- Job: close the electrical equipment in a simulator's round base and give the base its shape. 100 a year.
- Datum: the machine's vertical axis and the deck's top.
- Support: six pillars 335 from the axis, 60° apart, 249 high, with M6 threads. A lid 742 across screws down through the cover onto them.
- Inside: a tray of 520 radius; drives on it reach 173 high and 480 out. Technicians need the tray from above.
- Outside: leg pads begin 645 out at bearings −30°, 90° and 210°.
- At those bearings riders put a foot, 1,000 N, between 365 and 600 out. A separate 210 mm square stiffener is bonded beneath.
- At 30°, 150° and 270° a hand must reach a fan through an opening 260 wide; a guard with two M4 screws, 280 apart and 90 up the slope, closes it.
- It carries seven M25 glands, one of them for a 25 mm conduit with mains leads that lies in a turn at 90°, between 450 and 620 out; six fittings for 22 mm holes, and a breaker on two M4 screws 70 apart with a 22 mm hole for its leads.
- Indoors, near mains wiring.

A shell well over a metre across, at 100 a year, suits vacuum forming over one raised tool. Mains wiring inside asks for flame-retardant ABS, drawn 4 mm thick.

The shape must leave the tool, so the outer facets lean 21° to 30° and the central drum's side 3°. The form's edges are rounded by 10 to 16 mm, so the sheet doesn't thin at sharp corners.

Before each pair of legs a valley 250 mm wide gives the foot a place. Its floor falls from 135 mm above the deck at the drum to about 40 mm at its outer edge, and is flat for the stiffener. That is a slope of 21°, on which a sole needs a friction of 0.39, and smooth ABS doesn't surely give it: a rider could slip. So the floors at −30° and 210° each get a 220 mm square of self-adhesive grit tape, which the program leaves out, before anyone steps on them. Its slip class, R13, means that a tester in shoes kept his footing beyond 35° on an oiled ramp.

The valley at 90° has no free place for a foot. The conduit's hole is in its wall, 62 mm above the floor, and a tread there could crush mains leads. The brief also lays the conduit's turn where it wants the foot, so moving the hole alone doesn't free the valley, and no shape of this cover meets both needs. The lead engineer must choose: give up this foothold, or have the turn laid outside the valley, whereupon the hole moves to a face outside it and the floor gets its tape. Unless the turn and the hole are both moved and the tape is laid, this valley must stay barred to feet and marked so. Its floor stays bare, as the conduit would chafe on grit.

A 600 mm opening in the drum's top gives access to the tray and leaves a rim for the six pillar screws. The foot ends 1.5 mm above the deck, so the pillars alone set the height. Three notches for the fans are routed out at the foot, and the round holes are drilled after forming. The six for the guards' heat-set inserts are 4.5 mm wide; 5 mm, the insert's own outside, would leave its knurl nothing to melt into.

CAD program (build123d, mm):

```python
"""Base cover. z = 0 is the floor, 175 below the deck's top; bearings run anticlockwise from x, the driver's right."""

import math
from build123d import *

PAIRS = (-30, 90, 210)  # bearings of the three pairs of feet
MOUNTS = (270, 30, 150)  # bearings of the three high mounts: rear, front right, front left
FOOT_R, FOOT_T, FOOT_Z = 730, 185, 285  # lower joints: out, aside, up
HEAD_R, HEAD_T, HEAD_Z = 875, 75, 1345  # upper joints
SWAY, SURGE, PITCH, ROLL = 20, -30, -2.3, 1
MID_LENGTH = 1260  # between a leg's joints at mid-stroke
CLEAR = {3: 3.4, 4: 4.5, 5: 5.5, 6: 6.6, 8: 9, 10: 11, 12: 14}
INSERT = (5, 4, 4)  # brass heat-set insert: outside, thread, length
INSERT_HOLE = INSERT[0] - 0.5  # the knurl melts 0.25 into the wall all round
DECK_Z = 175
PILLAR_R = 335
COVER_Z, COVER_WALL, COVER_GAP, DRUM_R, DRUM_Z, HATCH_R = 408, 4, 1.5, 365, 428, 300
VALLEY_IN, VALLEY_OUT, VALLEY_HALF, VALLEY_FLARE = (DRUM_R, 310), (610, 215), 125, 24  # the floor between two lobes, as (out, up), and its walls
PAIR_FACE, LOBE_FACE, CORNER_FACE = (620, 530), (625, 490), (685, 550)  # how far out each facet is, at the deck and at the top
SERVICE_R, SERVICE_W, SERVICE_CORNER = 543, 260, 10  # at the bearing of each high mount a notch in the cover's foot leads to a fan and two drives
GUARD_SCREWS = [(-140, 90), (140, 90)]
CONDUIT_BASE = (0, 460, 335)
GLAND_HOLE = 25.5
FORK_BASE = 12
FORK_REACH = 46
TUBE_S = FORK_REACH + FORK_BASE
SHROUD_S = TUBE_S - 3
DOWN = Vector(0, 0, -1)


def sin(degrees):
    return math.sin(math.radians(degrees))


def cos(degrees):
    return math.cos(math.radians(degrees))


def tan(degrees):
    return math.tan(math.radians(degrees))


def polar(r, degrees):
    return r * cos(degrees), r * sin(degrees)


def circle_of(pcd, start=0, count=4):
    return [polar(pcd / 2, start + k * 360 / count) for k in range(count)]


def turned(profile, mode=Mode.ADD):
    """Revolves a profile of (diameter, z) about Z, in the part that is being built."""
    revolve(Face(Wire.make_polygon([(d / 2, 0, z) for d, z in profile])), Axis.Z, mode=mode)


def drilled(points, d, depth=None, plane=Plane.XY, tip=False):
    """Holes down from a plane, in the part that is being built; without a depth they go 40 either way."""
    deep, start = (depth, 0) if depth else (40, 40)
    section = [(0, 0, start), (d / 2, 0, start), (d / 2, 0, -deep), (0, 0, -deep - tip * d / 2 / tan(59))]
    drill = Solid.revolve(Face(Wire.make_polygon(section)), 360, Axis.Z)
    add([drill.moved(plane.location * Pos(*p)) for p in points], mode=Mode.SUBTRACT)


def radial(degrees, r, z):
    """The plane that touches a cylinder about Z, facing out."""
    return Plane((*polar(r, degrees), z), x_dir=(*polar(1, degrees + 90), 0), z_dir=(*polar(1, degrees), 0))


def through(a, b, c):
    """The plane through three points that run anticlockwise, its x from the first to the second."""
    a, b, c = Vector(a), Vector(b), Vector(c)
    return Plane(a, x_dir=b - a, z_dir=(b - a).cross(c - a))


def onto(plane, point, way):
    """Where a point meets a plane when it moves that way."""
    point, way = Vector(point), Vector(way)
    return point + way * ((plane.origin - point).dot(plane.z_dir) / way.dot(plane.z_dir))


def faceted(planes, inset=0):
    """The solid that lies behind all these planes."""
    solid = Solid.make_box(4000, 4000, 4000, Plane((-2000, -2000, -2000)))
    for plane in planes:
        solid = solid.split(plane.offset(-inset), keep=Keep.BOTTOM)
    return solid


COCKPIT = Pos(SWAY, SURGE, HEAD_Z) * Rot(0, ROLL, 0) * Rot(PITCH, 0, 0)
SIDES = (-1, 1)


def point(frame, *xyz):
    return (frame * Pos(*xyz)).position


def way(frame, *xyz):
    return (point(frame, *xyz) - frame.position).normalized()


def joint_centres(pair, side):
    """The two ends of a leg with the cockpit level."""
    return point(Rot(0, 0, pair), FOOT_R, side * FOOT_T, FOOT_Z), point(Rot(0, 0, pair + side * 60), HEAD_R, -side * HEAD_T, HEAD_Z)


LEVEL_LEG = joint_centres(0, 1)[1] - joint_centres(0, 1)[0]
SEAT_TURN = math.degrees(math.atan2(-LEVEL_LEG.X, LEVEL_LEG.Y))  # the seats' pins lie square to the leg's lean


def foot_seat(side):
    """A lower seat in its pair's frame; its pins lie along X."""
    return Pos(FOOT_R, side * FOOT_T) * Rot(0, 0, side * SEAT_TURN)


def head_seat(side):
    """An upper seat in its mount's frame; its pins lie along Y."""
    return Pos(HEAD_R, -side * HEAD_T) * Rot(0, 0, side * (SEAT_TURN - 60) - 90)


class Leg:
    """The frames of one leg's links, and how far it stands from mid-stroke."""

    def __init__(self, pair, side):
        self.pair, self.side = pair, side
        self.seat = Rot(0, 0, pair) * foot_seat(side)
        self.head_seat = COCKPIT * Rot(0, 0, pair + side * 60) * head_seat(side)
        self.foot, self.head = point(self.seat, 0, 0, FOOT_Z), self.head_seat.position
        self.axis = (self.head - self.foot).normalized()
        self.out = (self.head - self.foot).length - MID_LENGTH
        self.foot_cross, upright = self.cross_joint(self.foot, way(self.seat, 1, 0, 0))
        self.barrel = upright * Rot(0, 0, 180 if side < 0 else 0)  # half a turn more for the legs on side -1
        self.head_cross, self.fork = self.cross_joint(self.head, way(self.head_seat, 0, 1, 0))
        self.rod = self.barrel * Pos(0, 0, self.out)
        self.shroud = self.barrel * Pos(0, 0, SHROUD_S) * Rot(0, 0, 45)

    def cross_joint(self, centre, pin):
        other = self.axis.cross(pin).normalized()
        return Plane(centre, x_dir=pin, z_dir=pin.cross(other)).location, Plane(centre, x_dir=other.cross(self.axis), z_dir=self.axis).location


LEGS = [Leg(pair, side) for pair in PAIRS for side in SIDES]


def facet(bearing, reach):
    """A facet of the base cover: origin at the deck, x level, y up the slope."""
    frame = Rot(0, 0, bearing)
    return through(point(frame, reach[0], 0, DECK_Z), point(frame, reach[0], 1, DECK_Z), point(frame, reach[1], 0, COVER_Z))


BUTTON_FACE, SPEAKER_FACE, INLET_FACE = facet(-60, CORNER_FACE), facet(-120, CORNER_FACE), facet(120, CORNER_FACE)
BUTTONS = [(-8, 222), (-4, 175), (0, 128)]  # stop, start, reset
SPEAKER_AT = (15, 185)
INLET_AT = (15, 40)
SWITCH_AT = (-30, 222)
BREAKER_AT = (0, 128)
BREAKER_SCREWS = [(0, side * 35) for side in SIDES]
LEAD_HOLES = [(facet(leg.pair + leg.side * 30, CORNER_FACE), (-leg.side * 38, 36)) for leg in LEGS]
PILLARS = circle_of(2 * PILLAR_R, 30, 6)


def valley_planes(bearing):
    """The floor and the two walls of the valley before a pair of legs, facing into the cover."""
    frame = Rot(0, 0, bearing)
    inner, outer = ({side: point(frame, x, side * VALLEY_HALF, z) for side in SIDES} for x, z in (VALLEY_IN, VALLEY_OUT))
    walls = [through(*[inner[side], outer[side], inner[side] + way(frame, 0, side * tan(VALLEY_FLARE), 1)][::-side]) for side in SIDES]
    return [through(inner[1], outer[1], outer[-1]), *walls]


def valley(bearing):
    """What is scooped out of the cover's form before a pair of legs."""
    return faceted([*valley_planes(bearing), radial(bearing + 180, -200, 0)], -COVER_WALL)


VALLEY_WALL = valley_planes(PAIRS[1])[2]
CONDUIT_FACE = Plane(onto(VALLEY_WALL, CONDUIT_BASE, (1, 0, 0)), z_dir=-VALLEY_WALL.z_dir)


def cover_form():
    """The inside of the base cover as a solid: a drum and three lobes. It stands where it does in the base."""
    planes = [*(facet(b, PAIR_FACE) for b in PAIRS), *(facet(b, LOBE_FACE) for b in MOUNTS), *(facet(b, CORNER_FACE) for b in range(0, 360, 60))]
    drum, top, foot = 2 * (DRUM_R - COVER_WALL), DRUM_Z - COVER_WALL, VALLEY_IN[1] - 30
    with BuildPart() as form:
        add(faceted([*planes, Plane.XY.offset(COVER_Z), Plane((0, 0, DECK_Z - 15), z_dir=DOWN)], COVER_WALL))
        add([valley(b) for b in PAIRS], mode=Mode.SUBTRACT)
        fillet([e for e in form.edges() if e.center().Z > DECK_Z], 16)
        turned([(0, foot), (drum + 2 * (top - foot) * tan(3), foot), (drum, top), (0, top)])
        fillet([e for e in form.edges() if (e @ 0.5).Z > top - 1], 10)
        wall = form.faces().filter_by(GeomType.CONE)[0]
        fillet([e for e in wall.edges() if e.geom_type != GeomType.LINE and (e @ 0.5).Z < COVER_Z], 11)
    return form.part


def cover_holes():
    """Each drilled hole of the base cover: the plane that it is square to, its place there and its size."""
    return [*((Plane.XY.offset(DRUM_Z), p, CLEAR[6]) for p in PILLARS), (CONDUIT_FACE, (0, 0), GLAND_HOLE), *((plane, p, GLAND_HOLE) for plane, p in LEAD_HOLES),
            *((BUTTON_FACE, p, 22.5) for p in BUTTONS), (SPEAKER_FACE, SPEAKER_AT, 22.5), *((INLET_FACE, p, 22.5) for p in (INLET_AT, SWITCH_AT, BREAKER_AT)),
            *((INLET_FACE, (BREAKER_AT[0] + x, BREAKER_AT[1] + y), CLEAR[4]) for x, y in BREAKER_SCREWS), *((facet(b, LOBE_FACE), p, INSERT_HOLE) for b in MOUNTS for p in GUARD_SCREWS)]


inside = cover_form()
with BuildPart() as cover:
    add(inside)
    offset(amount=COVER_WALL, kind=Kind.ARC)
    add(inside, mode=Mode.SUBTRACT)
    split(bisect_by=Plane.XY.offset(DECK_Z + COVER_GAP))
    drilled([(0, 0)], 2 * HATCH_R, 10, Plane.XY.offset(DRUM_Z))
    with BuildSketch(Plane.XY.offset(DECK_Z)):
        with PolarLocations(SERVICE_R, len(MOUNTS), MOUNTS[1]):
            RectangleRounded(SERVICE_W / 2, SERVICE_W, SERVICE_CORNER, align=(Align.MIN, Align.CENTER))
    extrude(amount=COVER_Z - DECK_Z, mode=Mode.SUBTRACT)
    for plane, place, d in cover_holes():
        drilled([place], d, COVER_WALL + 4, plane.offset(1))

result = cover.part
```
